Pavement, grit and half a rider's weight, 500 N, meet this skateboard wheel. Distances are from its inner face along the axle. A steel bearing cup, 25 mm across and 19 long with a shallow waist round its middle, lies from 5.5 to 24.5 and must never work loose. Inside, a 14.6 mm cone and the axle's housing enter from the inner face. Outside, a 15 mm socket, about 22 across, must reach a cone at 25 to 29, and the axle ends at 36.5 and must be sheltered. To clear the deck at full lean the tread has to stay within 30 mm of the axle's centre, and the carton allows 54 mm of width. The yearly need is 80,000.

Polyurethane rubber of 85 Shore A grips and rolls quietly, and because it is poured it can cure directly round the primed bearing cup. The cup is then held by shape as well as by bond: the material fills its waist, and lips with openings of 22 and 22.5 overlap its 25 mm ends.

The tread is 51 across, which leaves 13 mm of soft wall round the steel and stays well inside the 30 mm limit. At 44 wide, the outer face stands 7.5 past the axle's end.

The outer opening starts at 22.5 for the socket and widens by 3 degrees a side, so the mould's pin draws out. It runs into a recess 27.5 across and 14 deep. Edges of R1 finish the tread, and a low collar surrounds the inner opening, on the face that is trimmed on the lathe.

The part in CadQuery (millimetres):

```python
"""Wheel."""

import math

import cadquery as cq

DRAFT = 3
WHEEL_D = 51
WHEEL_W = 44
WHEEL_EDGE_R = 1
RECESS_D, RECESS_DEPTH, OPENING_D = 27.5, 14, 22
COLLAR_D, COLLAR_H = 26, 0.5  # low ring round the inner opening
WRENCH_D = 22.5  # room for a 15 mm socket on the outer cone
ROW_IN, ROW_OUT = 8, 22  # from the wheel's inner face
CUP_D = 25
CUP_RIM = 2.5
WAIST_CUT_R, WAIST_DEPTH = 8, 1  # groove that keys the cup in the wheel
CUP_L = ROW_OUT - ROW_IN + 2 * CUP_RIM
CUP = (0, 0, (ROW_IN + ROW_OUT) / 2)  # in the wheel


def cup_outside():
    """The bearing cup before it is bored, origin in its middle."""
    waist = (
        cq.Workplane("XZ")
        .moveTo(CUP_D / 2 - WAIST_DEPTH + WAIST_CUT_R, 0)
        .circle(WAIST_CUT_R)
        .revolve(360, (0, 0, 0), (0, 1, 0))
    )
    return cq.Workplane("XY").cylinder(CUP_L, CUP_D / 2).cut(waist)


def wheel_mouths():
    """The inner and the outer opening, down to the cup's rims; the lips that they leave lock the cup in."""
    inner = (
        cq.Workplane("XY", origin=(0, 0, ROW_IN - CUP_RIM))
        .circle(OPENING_D / 2)
        .extrude(-ROW_IN)
    )
    slope = math.tan(math.radians(DRAFT))
    rim = ROW_OUT + CUP_RIM
    floor = WHEEL_W - RECESS_DEPTH
    outer = (
        cq.Workplane("XZ")
        .polyline(
            [
                (0, rim),
                (WRENCH_D / 2, rim),
                (WRENCH_D / 2 + (floor - rim) * slope, floor),
                (RECESS_D / 2 - RECESS_DEPTH * slope, floor),
                (RECESS_D / 2, WHEEL_W),
                (0, WHEEL_W),
            ]
        )
        .close()
        .revolve(360, (0, 0, 0), (0, 1, 0))
    )
    return inner, outer


inner, outer = wheel_mouths()
collar = cq.Workplane("XY").circle(COLLAR_D / 2).extrude(-COLLAR_H)

result = (
    cq.Workplane("XY")
    .circle(WHEEL_D / 2)
    .extrude(WHEEL_W)
    .edges("%CIRCLE")
    .fillet(WHEEL_EDGE_R)
    .union(collar)
    .cut(inner)
    .cut(outer)
    .cut(cup_outside().translate(CUP))
)
```
